A welded stand carries a robot arm 1.4 m above a factory floor, and this member spreads its feet. It joins the end of a level beam to the top of an upright post, both 140 mm square outside with 8 mm walls; measured from the end of the beam's centre line, the post's centre line starts 331 mm further out and 368 mm lower. It passes on up to 15 kN of vertical load, which reverses in part as the arm swings, and it is welded all round at both ends and painted. The plant is dry but dusty. We need 2,400 a year.

The two end points lie 495 mm apart, on a line 42 degrees from the vertical. I use S235 box section of 140 x 140 x 8 mm, so that its walls meet those of beam and post.

Each joint is mitred at half its angle, which gives both members the same cut face: 24 degrees at the beam and 21 degrees at the post. The upper wall comes out 553 mm long and the lower one 437 mm. Sawing makes both ends, with no other shaping.

If the foot takes no side thrust, 15 kN at 331 mm bends the member with 5.0 kN m. With a section modulus of about 170,000 mm³ that is 29 MPa, which leaves room for the welds and for fatigue.

Welding closes the box, so an 8 mm hole at the middle of the lower wall lets the hot air out. There it faces down, away from settling dust.

CAD program (CadQuery, mm):

```python
"""Leg, drawn level along x: the origin is the middle of its centre line, the beam's end is at -x and the upper wall at +z."""

import math
import cadquery as cq

BOX, BOX_WALL, BOX_R = 140, 8, 16
PEDESTAL_Y, KNEE_Y, SPLAY = 535, 905, 42
TOP_MITRE, KNEE_MITRE = (90 - SPLAY) / 2, SPLAY / 2
BEAM_HALF = PEDESTAL_Y - BOX / 2 * math.tan(math.radians(TOP_MITRE))
LEG_L = (KNEE_Y - BOX / 2 - BEAM_HALF) / math.sin(math.radians(SPLAY))

half, start, end = LEG_L / 2, -TOP_MITRE, KNEE_MITRE  # half length on the centre line, mitres at the two ends
a, b = (BOX * math.tan(math.radians(m)) for m in (start, end))
length = 2 * (half + BOX)
bore = BOX - 2 * BOX_WALL

inside = cq.Workplane("XY").box(length, bore, bore).edges("|X").fillet(BOX_R - BOX_WALL)
mitred = (
    cq.Workplane("XZ")
    .polyline([(-half - a, -BOX), (half - b, -BOX), (half + b, BOX), (-half + a, BOX)])
    .close()
    .extrude(BOX, both=True)
)
vent = cq.Workplane("XY", origin=(0, 0, -BOX / 2)).circle(8 / 2).extrude(BOX_WALL + 2)

result = (
    cq.Workplane("XY")
    .box(length, BOX, BOX)
    .edges("|X")
    .fillet(BOX_R)
    .cut(inside)
    .intersect(mitred)
    .cut(vent)
)
```
